Two of these hold down the hollow neck and head of a robot, one at each side of a central duct. Measured from the duct's axis and the upper face of the frame's top plate, each has two M4 threads in the plate, 86 mm out and 15 mm fore and aft. The neck's inner walls are 142 mm apart at 160 mm height and close in by 0.6 degrees a side. M4 screws come through them from outside at 172 mm height, 18 mm fore and aft. The neck, 86 mm long fore and aft at its foot, stands on a collar at 160 mm, through whose opening, 68 by 143 mm, the part must pass. The head may be pushed with 50 N at 270 mm. That makes 3,000 a year.

The collar bears the weight, so this part mainly has to keep the neck from tipping off it. A sideways push of 50 N, 110 mm above the collar, is 5.5 N m; the far bracket holds it with about 38 N, which bends its foot with only some 20 MPa. A push fore or aft is worse, as the neck then tips over an edge only 43 mm from the axis: the two brackets share 128 N, and 64 N bends each foot with some 35 MPa, still little for steel.

So 2 mm steel is enough: a strip 54 mm wide and 180 mm high with one bend, laser-cut and zinc-plated. The upright's outer face stands 70.8 mm from the axis, just inside the neck's wall, and 0.7 mm from the edge of the collar's opening. If the upright sways, it soon bears there.

The foot turns outward, so its two screws can be driven from above, clear of the duct. The upper screws can't be reached with a nut once the neck is on, so their 5.4 mm holes take clinch nuts, with the bodies on the inside.

CAD program (build123d, mm):

```python
"""Neck bracket. X points outward from the duct's axis; Z counts from the floor, so the top plate's upper face is at Z = 880."""

import math
from build123d import *

NECK_X = -91
NECK_W = 148
COLLAR_TOP = 1040
NECK_SCREW_Z = 1052
NECK_SCREW_PITCH = 36


def four(x, y, at=(0, 0)):
    return [(at[0] + sx * x, at[1] + sy * y) for sx in (1, -1) for sy in (1, -1)]


PLATE_T = 5
SHEET = 2
TOP_Z = 875
TOP_TOP = TOP_Z + PLATE_T
NECK_FEET = four(15, 86, (NECK_X, 0))
CLEAR = {3: 3.4, 4: 4.5, 5: 5.5, 6: 6.6, 8: 9}
CLINCH = {4: (5.4, 7.9), 5: (6.4, 8.7)}  # shank and body
FAR = 400  # half the length of a drilled cut, well beyond the part
CUT = Mode.SUBTRACT


def tan(degrees):
    return math.tan(math.radians(degrees))


def level(z):
    return Plane.XY.offset(z)


def pin(start, way, length, d, draft=0):
    """A round post of diameter d at its start, that widens by its draft along way."""
    plane = Plane(start, z_dir=way)
    return Solid.make_cone(d / 2, d / 2 + length * tan(draft), length, plane) if draft else Solid.make_cylinder(d / 2, length, plane)


def folded(line, t, width):
    """Sheet t thick along a centre line in (x, z), bent at one thickness inside."""
    spots = [Vector(p) for p in line]
    ways = [(b - a).normalized() for a, b in zip(spots, spots[1:])]
    lefts = [Vector(-w.Y, w.X) for w in ways]
    mitres = [lefts[0], *[(a + b) / (1 + a.dot(b)) for a, b in zip(lefts, lefts[1:])], lefts[-1]]
    turns = [math.copysign(1, a.cross(b).Z) for a, b in zip(ways, ways[1:])]
    with BuildPart() as sheet:
        with BuildSketch(Plane.XZ):
            with BuildLine():
                faces = [FilletPolyline(*[p + m * side * t / 2 for p, m in zip(spots, mitres)], radius=[t * (1.5 - side * turn / 2) for turn in turns]) for side in (1, -1)]
                for end in (0, -1):
                    Line(spots[end] + mitres[end] * t / 2, spots[end] - mitres[end] * t / 2)
            make_face()
        extrude(amount=width / 2, both=True)
    return sheet.part


FRONT = Plane.YZ
NECK_DRAFT = 0.6


def neck_half(size, z):
    return size / 2 - (z - COLLAR_TOP) * tan(NECK_DRAFT)


def drill(plane, points, d, depth=2 * FAR):
    """Holes square to a plane, in the part at hand."""
    add([pin(plane.from_local_coords((u, v, -depth / 2)), plane.z_dir, depth, d) for u, v in points], mode=CUT)


def angle_line(x, top, foot_z, foot, t=SHEET):
    """An upright whose back is at x, with a foot toward +X."""
    return [(x + t / 2, top), (x + t / 2, foot_z + t / 2), (x + foot, foot_z + t / 2)]


MAST_Y = neck_half(NECK_W - 6, NECK_SCREW_Z + 11)
MAST_LINE = angle_line(MAST_Y - SHEET, NECK_SCREW_Z + 8, TOP_TOP, 27)

with BuildPart() as bracket:
    add(folded(MAST_LINE, SHEET, NECK_SCREW_PITCH + 18))
    drill(level(TOP_TOP), [(y, x - NECK_X) for x, y in NECK_FEET if y > 0], CLEAR[4])
    drill(FRONT, [(s * NECK_SCREW_PITCH / 2, NECK_SCREW_Z) for s in (1, -1)], CLINCH[4][0])

result = bracket.part
```
